Where the upright wall of a bar robot's surround meets the counter, a strip has to finish the corner so that drink runs off and a cloth slides over it. The wall's outer face is the datum: a 148 mm straight with a quarter turn of 200 mm radius at each end, in aluminium sheet of about 2 mm. Cast lugs take over for the last 9° before each end and will be shaped to follow the strip's section. Up to 40 mm of counter is free outside the wall. The strip is welded to the wall and painted with it, gets knocked by glasses and trays, and is needed 80 times a year.

The section is the same all along, so a 6063-T6 profile is ring-rolled to the oval: a straight of 148 mm and 81° at each end, which stops where the lugs begin. It welds to the aluminium wall and takes the same paint.

The profile is a solid wedge, 14 mm wide on the counter and 18 mm high on the wall. Its sloping face falls 16 mm over 12 mm, steep enough to shed drink and open enough for a cloth. A square strip would leave a ledge.

The outer edge is 2 mm high and not sharp, so it can take a knock and hold paint. The top is 2 mm wide and gives the weld to the thin wall some metal to run into. At 14 mm it uses about a third of the free counter.

The part in FreeCAD (millimetres):

```python
"""Surround lip. The origin is the middle of the oval, on the counter; the straight of the wall's outer face lies at y = 200."""

import FreeCAD as App
import Part
from FreeCAD import Vector

SURROUND_R = 200
SURROUND_STRAIGHT = 148
LIP = [(0, 0), (14, 0), (14, 2), (2, 18), (0, 18)]
LUG_ANGLE = 9
section = LIP
short = LUG_ANGLE

points = [Vector(SURROUND_STRAIGHT / 2, SURROUND_R + out, z) for out, z in section]
end = Part.Face(Part.makePolygon(points + points[:1]))
straight = end.translated(Vector(-SURROUND_STRAIGHT, 0, 0)).extrude(Vector(SURROUND_STRAIGHT, 0, 0))
bend = end.revolve(Vector(SURROUND_STRAIGHT / 2, 0, 0), Vector(0, 0, -1), 90 - short)
half = straight.multiFuse([bend, bend.mirror(Vector(0, 0, 0), Vector(1, 0, 0))]).removeSplitter()

result = half
Part.show(result)
```
